We need the structural floor of a monitor's round base. It carries the neck, earths the circuit board and adds ballast: at least 0.45 kg, please. Datum: its centre, y to the rear, in mm.

It lies in a plastic tray that is flat out to radius 96.8. On top go:
- the neck's two steel feet, held by M4 screws from below at (±62, 4.5) and (±62, 34.5);
- the circuit board, on bought self-clinching standoffs that need 4.2 holes, at (±20, -50) and (±39, 50);
- the cover's bosses, with 2.9 screws through the plate at (±54, -54) and (±59, 50). Their length will follow your thickness.

Air rises through slots in the tray that cover 51 x 18, centred on (0, -22). A hard push on the screen pulls at a neck screw with about 150 N. Dry indoor air. Yearly need: 100,000.

Ballast, stiffness and earthing all point to steel. Galvanised DX51D sheet needs no coating after cutting, and a flat part comes out of one compound die in a single stroke.

The disc is 193 mm across, which leaves 0.3 mm to the edge of the tray's flat floor. The mass settles the thickness. After the holes, about 27,900 mm² remain, so 2.5 mm gives 0.55 kg, while 2 mm would give 0.44 and just miss the target.

The neck screws pass through 4.5 mm holes. Their 150 N spreads over some 29 mm² under each head, about 5 MPa. The cover's screws get 3.4 mm holes and the standoffs their 4.2 mm.

A 60 x 20 mm window with 4 mm corners stands over the tray's slots and leaves them all open.

The part in OpenSCAD (millimetres):

```openscad
// Base plate.

$fn = 96;

SIDES = [1, -1];
CLEAR = 3.4;
STANDOFF_D = 4.2;
BASE_SCREWS = [for (s = SIDES, p = [[54, -54], [59, 50]]) [s * p[0], p[1]]];
PLATE_R = 96.5;
PLATE_T = 2.5;
INLET_W = 60;  // cooling air
INLET_L = 20;
INLET_Y = -22;
INLET_R = 4;
BOARD_SCREWS = [for (s = SIDES, p = [[20, -50], [39, 50]]) [s * p[0], p[1]]];
STAND_D = 4.5;
STAND_SCREWS = [for (s = SIDES, y = [4.5, 34.5]) [s * 62, y]];

module holes(points, d) {
    for (p = points)
        translate(p)
            circle(d = d);
}

module inlet() {
    translate([0, INLET_Y])
        offset(r = INLET_R)
            square([INLET_W - 2 * INLET_R, INLET_L - 2 * INLET_R], center = true);
}

linear_extrude(height = PLATE_T)
    difference() {
        circle(r = PLATE_R, $fn = 360);
        holes(BOARD_SCREWS, STANDOFF_D);
        holes(BASE_SCREWS, CLEAR);
        holes(STAND_SCREWS, STAND_D);
        inlet();
    }
```
